Needed: a removable cover on top of a pool robot's nose, between the front shell and the hinged lid. Datum: x from the middle plane, y rearward from the front axle, z up from the ground.

- Front shell's opening: front edge level at z = 202; half-width 84 there, 94 at y = 74, then 117 from y = 82. Its ledge has three 21 mm gaps at x = -40, 0 and 40.
- Lid's front edge at y = 79 down to z = 274, then on both sides slanting back toward y = 112 at z = 257; flush with the cover.
- Two bosses for 3.5 mm screws at x = ±40, y = 89, tops at z = 254, hidden under the lid.
- Lid latch: thumb pad 64 mm wide, front at y = 62. Its tongue hooks under the cover and pulls up with about 10 N.
- An 8 mm cable leaves at x = 69, y = 17 in a grommet with a 22 mm barrel, seated level at z = 228. The angled plug, with a 15 mm nut, must pass first.
- Trim slots beside the latch; the pump below must not draw air or water through them.
- Sun, chlorine. 30,000 a year.

I mould it in ASA, for the sun, as a 2.6 mm skin that continues the dome. The front needs no screws: three 20 mm wide hooks reach down through the gaps in the ledge and under the front shell. At the rear, two L-shaped lugs reach under the lid to the bosses, so both screws disappear when the lid shuts.

A notch 65.2 mm wide, starting at y = 61.5, takes the latch pad, and its front edge is what the tongue catches.

For the cable, a round boss rises to a level seat at z = 228 with a 22 mm hole. That passes the 15 mm nut, and the grommet then snaps in. A 1.2 mm slit lets the boss spring.

Thirteen slots on each side, 2.2 mm wide, would leak suction. A 1.8 mm lip lies behind them as a floor, so they open only toward the lid's seam. Slides form the faces of the hooks.

The model, in FreeCAD:

```python
"""Top cover."""

import math
import FreeCAD as App
import Part
from FreeCAD import Vector

DRAFT = 0.6
WALL, SEAM = 2.6, 0.3
LAP = 0.1
LIP = 1.8
HULL = [
    [(0, -47, 80), (55, -46, 80), (102, -41, 80), (136, -33, 80), (154, -14, 80), (166, 25, 80), (176, 80, 80), (181, 126, 80), (173, 165, 80), (171, 230, 80), (164, 308, 80), (129, 348, 80), (68, 374, 80), (0, 378, 80)],
    [(0, -44, 118), (55, -43, 118), (100, -38, 118), (134, -30, 118), (153, -12, 120), (163, 25, 124), (171, 80, 127), (175, 126, 128), (167, 165, 134), (164, 230, 146), (155, 303, 160), (121, 340, 166), (64, 365, 168), (0, 369, 168)],
    [(0, -37, 146), (52, -36, 146), (90, -30, 146), (125, -21, 146), (151, -6, 148), (160, 28, 154), (164, 80, 159), (168, 126, 165), (160, 165, 173), (157, 230, 187), (147, 302, 202), (115, 336, 207), (60, 357, 210), (0, 360, 210)],
    [(0, -32, 162), (50, -30, 162), (86, -21, 162), (114, -11, 162), (137, 5, 165), (148, 33, 171), (153, 82, 175), (160, 126, 181), (154, 165, 189), (151, 229, 203), (142, 300, 216), (111, 333, 221), (58, 352, 224), (0, 356, 224)],
    [(0, -22, 182), (48, -20, 182), (83, -11, 182), (108, 0, 184), (128, 15, 188), (139, 39, 194), (145, 84, 202), (149, 127, 206), (147, 166, 213), (143, 226, 227), (134, 299, 239), (105, 330, 245), (54, 343, 250), (0, 346, 250)],
    [(0, -6, 208), (45, -4, 208), (78, 4, 208), (101, 14, 208), (122, 28, 212), (134, 50, 222), (137, 90, 232), (136, 131, 239), (135, 168, 245), (132, 222, 254), (124, 295, 265), (97, 323, 266), (48, 333, 267), (0, 336, 267)],
    [(0, 20, 245), (40, 21, 245), (70, 26, 243), (92, 35, 240), (111, 46, 244), (121, 67, 252), (122, 103, 259), (123, 139, 265), (122, 172, 269), (120, 218, 274), (114, 282, 277), (87, 307, 277), (42, 315, 277), (0, 317, 277)],
    [(0, 52, 267), (32, 53, 267), (56, 57, 266), (75, 63, 265), (88, 73, 267), (96, 90, 271), (99, 115, 276), (99, 143, 279), (98, 171, 281), (94, 206, 282), (84, 245, 281), (64, 266, 282), (33, 276, 282), (0, 277, 282)],
    [(0, 90, 283), (18, 91, 283), (33, 94, 282), (45, 99, 282), (53, 107, 282), (57, 119, 283), (58, 135, 284), (58, 151, 285), (57, 169, 285), (54, 190, 285), (48, 211, 285), (36, 223, 285), (19, 229, 285), (0, 230, 285)],
    [(0, 126, 286), (6, 126, 286), (12, 127, 286), (17, 130, 286), (21, 134, 286), (23, 140, 286), (24, 147, 286), (24, 154, 286), (23, 161, 286), (22, 168, 286), (19, 175, 286), (13, 180, 286), (7, 183, 286), (0, 183, 286)],
]
SHOULDER_RING, SHOULDER = 3, [(0, 0)] * 8 + [(11, 0), (11, 0), (11, 1), (7, 7), (3, 10), (0, 10)]  # below this ring flanks and tail step out by (x, y)
SEAM_KNOT = (146, 208)
WHEEL_ARCH = [(-70, 92), (-35, 93, 14), (-14, 132, 40), (14, 143, 40), (47, 146)]
FLANK_TIP = [(42, 156, 4), (26, 163, 2), (129, 183, 6)]
LID_FRONT_Y = 79
LID_FRONT = [(112, 257, 60), (LID_FRONT_Y, 274, 10), (LID_FRONT_Y, 310)]
NOSE_SIDE = [*WHEEL_ARCH, *FLANK_TIP, SEAM_KNOT, *LID_FRONT, (-70, 310)]
COVER_PLAN, COVER_FOOT = [(84, -30), (85, 10, 30), (94, 74, 8), (117, 82, 6), (117, 140)], 202
VENT_FIRST, VENT_PITCH, VENTS, VENT_LENGTH = 56, 4.6, 13, 14
CABLE_AT = (69, 17)
CABLE_TOP = 228
CABLE_BOSS_R = 15
CABLE_SLIT = 1.2
SLIT_ANGLE = -30
GROMMET_R = 11
COVER_SCREWS, COVER_LUG_Y, COVER_LUG_Z = [(40, 89), (-40, 89)], 84.5, 254
COVER_HOOKS = (-40, 0, 40)
HOOK_HALF = 10
HOOK_Z = 195
PAD_HALF = 32
PAD_FRONT = 62
SMALL = (2.7, 3.9, 7.2)
SIDE = App.Placement(Vector(0, 0, 0), App.Rotation(Vector(1, 1, 1), 120))  # x, y, z become y, z, x


def tan(degrees):
    return math.tan(math.radians(degrees))


def rect(u0, u1, v0, v1, radius=0):
    return [(u0, v0, radius), (u1, v0, radius), (u1, v1, radius), (u0, v1, radius)]


def both(half):
    """An outline from its half at +x."""
    return [*half, *((-p[0], *p[1:]) for p in half[::-1])]


def outline(corners, inset=0):
    """A closed line through corners (u, v) or (u, v, radius), drawn in by inset."""
    points = [Vector(c[0], c[1], 0) for c in corners]
    hand = math.copysign(1, sum(a.cross(b).z for a, b in zip(points, points[1:] + points[:1])))
    turns = []
    for k, point in enumerate(points):
        come, go = (point - points[k - 1]).normalize(), (points[(k + 1) % len(points)] - point).normalize()
        angle = math.atan2(come.cross(go).z, come.dot(go))
        tip = point + Vector(-come.y - go.y, come.x + go.x, 0) * (hand * inset / (1 + come.dot(go)))
        radius = sum(corners[k][2:]) and max(corners[k][2] - inset * hand * math.copysign(1, angle), 0.3)
        reach = radius * math.tan(abs(angle) / 2)
        turns.append([tip - come * reach, tip + (go - come).normalize() * (radius / math.cos(angle / 2) - radius), tip + go * reach] if radius else [tip])
    edges = []
    for turn, following in zip(turns, turns[1:] + turns[:1]):
        edges += [Part.Arc(*turn).toShape()] if len(turn) == 3 else []
        edges.append(Part.LineSegment(turn[-1], following[0]).toShape())
    return Part.Wire(edges)


def prism(corners, start, end, inset=0, draft=0):
    """An outline extruded from start to end along z; with draft it narrows toward end."""
    first = outline(corners, inset).translated(Vector(0, 0, start))
    if not draft:
        return Part.Face(first).extrude(Vector(0, 0, end - start))
    last = outline(corners, inset + abs(end - start) * tan(draft)).translated(Vector(0, 0, end))
    return Part.makeLoft([first, last], True, True)


def across(corners, half=250, inset=0):
    """A side outline (y, z) extruded across the robot."""
    return prism(corners, -half, half, inset).transformed(SIDE.toMatrix())


def rod(at, start, end, d, draft=0):
    """A round of diameter d at start; with draft it narrows toward end."""
    base, direction = Vector(*at, start), Vector(0, 0, math.copysign(1, end - start))
    length = abs(end - start)
    if draft:
        return Part.makeCone(d / 2, d / 2 - length * tan(draft), length, base, direction)
    return Part.makeCylinder(d / 2, length, base, direction)


def blend(points, steps, closed):
    """Points along the cubic B-spline of these control points."""
    row = [points[-1], *points, *points[:2]] if closed else [points[0] * 2 - points[1], *points, points[-1] * 2 - points[-2]]
    curve = [(a * (1 - t) ** 3 + b * (3 * t**3 - 6 * t * t + 4) + c * (3 * t * (1 + t - t * t) + 1) + d * t**3) * (1 / 6)
             for a, b, c, d in zip(row, row[1:], row[2:], row[3:]) for t in (k / steps for k in range(steps))]
    return curve if closed else curve + points[-1:]


def sections(grid, inset):
    """Closed curves through rows of points, each drawn in by inset against its shift."""
    wires = []
    for row in grid:
        curve = Part.BSplineCurve()
        curve.interpolate(Points=[p - shift * inset for p, shift in row], PeriodicFlag=True, Parameters=[float(k) for k in range(len(row) + 1)])
        wires.append(Part.Wire([curve.toShape()]))
    return wires


def mitre(a, b):
    """The shift that moves two faces with these normals out by 1."""
    return (a + b) * (1 / (1 + a.dot(b)))


def level(shifts):
    """The shifts of an end ring, made alike in z so that it stays flat."""
    return [Vector(s.x, s.y, sum(s.z for s in shifts) / len(shifts)) for s in shifts]


def net(halves):
    """Points on the smooth surface over half rings of control points, three rows to a ring."""
    rings = [blend([Vector(-p.x, p.y, p.z) for p in half[:0:-1]] + half[:-1], 2, True) for half in halves]
    return list(zip(*(blend(list(column), 3, False) for column in zip(*rings))))


def normals(grid):
    last, count = len(grid) - 1, len(grid[0])
    return [[(row[(j + 1) % count] - row[j - 1]).cross(grid[min(i + 1, last)][j] - grid[max(i - 1, 0)][j]).normalize() for j in range(count)] for i, row in enumerate(grid)]


def hull_bands():
    """Skirt, shoulder and dome, each as rows of points with their outward shifts; they meet in two creases."""
    crease = 3 * SHOULDER_RING
    skirt = net([[Vector(*p) + Vector(*step, 0) for p, step in zip(half, SHOULDER)] for half in HULL])[:crease + 1]
    dome = net([[Vector(*p) for p in half] for half in HULL])[crease + 1:]
    bands = [skirt, [skirt[-1], dome[0]], dome]
    shifts = [normals(band) for band in bands]
    for lower, upper in zip(shifts, shifts[1:]):
        lower[-1] = upper[0] = [mitre(a, b) for a, b in zip(lower[-1], upper[0])]
    shifts[0][0], shifts[-1][-1] = level(shifts[0][0]), level(shifts[-1][-1])
    return [[list(zip(*row)) for row in zip(band, shift)] for band, shift in zip(bands, shifts)]


def hull(inset=0):
    """The body from which shells, cover, lid, window and outlets are cut."""
    bands = [sections(band, inset) for band in hull_bands()]
    faces = [Part.Face(bands[0][0]), Part.Face(bands[-1][-1])]
    for band in bands:
        faces += Part.makeLoft(band, False, False, False, 8).Faces
    skin = Part.Compound(faces)
    skin.sewShape()
    body = Part.Solid(skin.Shells[0])
    if not body.isValid():
        body.fix(1e-7, 1e-7, 1e-3)
    return body


def lapped(body, region, band):
    """The wall of body within region. Within band a lip lies behind it, and runs on behind the neighbouring piece."""
    wall = body().common(region).fuse(body(WALL + LAP).common(band))
    wall = wall.cut(body(WALL).cut(band))
    return wall.cut(body(WALL + LAP + LIP))


def cover_region(inset, draft=0):
    return prism(both(COVER_PLAN), COVER_FOOT, 320, inset=inset, draft=draft)


def cover_hooks():
    return [prism(rect(x - HOOK_HALF, x + HOOK_HALF, -30, 6), HOOK_Z, 230) for x in COVER_HOOKS]


def cover_body(inset=0):
    """The hull with the level seat for the cable's grommet."""
    boss = rod(CABLE_AT, CABLE_TOP - inset, 190, 2 * (CABLE_BOSS_R - 0.6 - inset), draft=-2)
    return hull(inset).fuse(boss).cut(rod(CABLE_AT, CABLE_TOP - inset, 290, 2 * (CABLE_BOSS_R + inset), draft=-2))


def vent_start(x):
    return LID_FRONT_Y + max(x - 60, 0) ** 2 / 95 - VENT_LENGTH


def vent_slots():
    """They end on the cover's lip and lead to the lid's seam, so that the pump cannot draw through them."""
    spots = [VENT_FIRST + k * VENT_PITCH for k in range(VENTS)]
    return [prism(rect(s * x - 1.1, s * x + 1.1, vent_start(x), 140), 235, 300) for x in spots for s in (1, -1)]


def cover_lips():
    """The floor of the vents, which runs on under the lid, and three hooks that go under the front shell."""
    last = COVER_PLAN[-1][0] - 1
    plan = [(VENT_FIRST - 8, 130), *((x, vent_start(x) - 3.5) for x in (VENT_FIRST - 8, 68, 84, 100, last)), (last, 130)]
    floor = prism(plan, 235, 300).common(across(NOSE_SIDE, inset=-1.5))
    return Part.Compound(floor.Solids + floor.mirror(Vector(0, 0, 0), Vector(1, 0, 0)).Solids + cover_hooks())


def cover_lug(x):
    """An L that hangs from the cover's rear edge."""
    foot = COVER_LUG_Z + 2.5
    profile = [(COVER_LUG_Y - 8, 280), (COVER_LUG_Y - 3, 268), (COVER_LUG_Y - 2.4, COVER_LUG_Z), (95, COVER_LUG_Z), (95, foot), (COVER_LUG_Y + 0.3, foot), (COVER_LUG_Y, 280)]
    lug = across(profile).common(prism(rect(x - 6, x + 6, 60, 110), 281, COVER_LUG_Z, draft=DRAFT))
    return lug.common(hull(WALL / 2)).common(across(NOSE_SIDE, inset=SEAM))


def cover_openings():
    """The latch's notch, and the grommet's hole with the slit that lets its boss spring."""
    slit = prism(rect(0, CABLE_BOSS_R + 1, -CABLE_SLIT / 2, CABLE_SLIT / 2), 211, CABLE_TOP + 1, draft=-DRAFT)
    slit.rotate(Vector(0, 0, 0), Vector(0, 0, 1), SLIT_ANGLE)
    slit.translate(Vector(*CABLE_AT, 0))
    return [prism(rect(-PAD_HALF - 0.6, PAD_HALF + 0.6, PAD_FRONT - 0.5, 100, 1), 250, 300), rod(CABLE_AT, 215, 235, 2 * GROMMET_R), slit]


def make_top_cover():
    region = cover_region(0, DRAFT).common(across(NOSE_SIDE, inset=SEAM)).cut(vent_slots())
    cover = lapped(cover_body, region, cover_lips())
    cover = cover.cut(cover_openings())
    cover = cover.fuse([cover_lug(x) for x, _ in COVER_SCREWS]).removeSplitter()
    return cover.cut([rod(at, COVER_LUG_Z, COVER_LUG_Z + 3, SMALL[1]) for at in COVER_SCREWS])


result = make_top_cover()
Part.show(result)
```
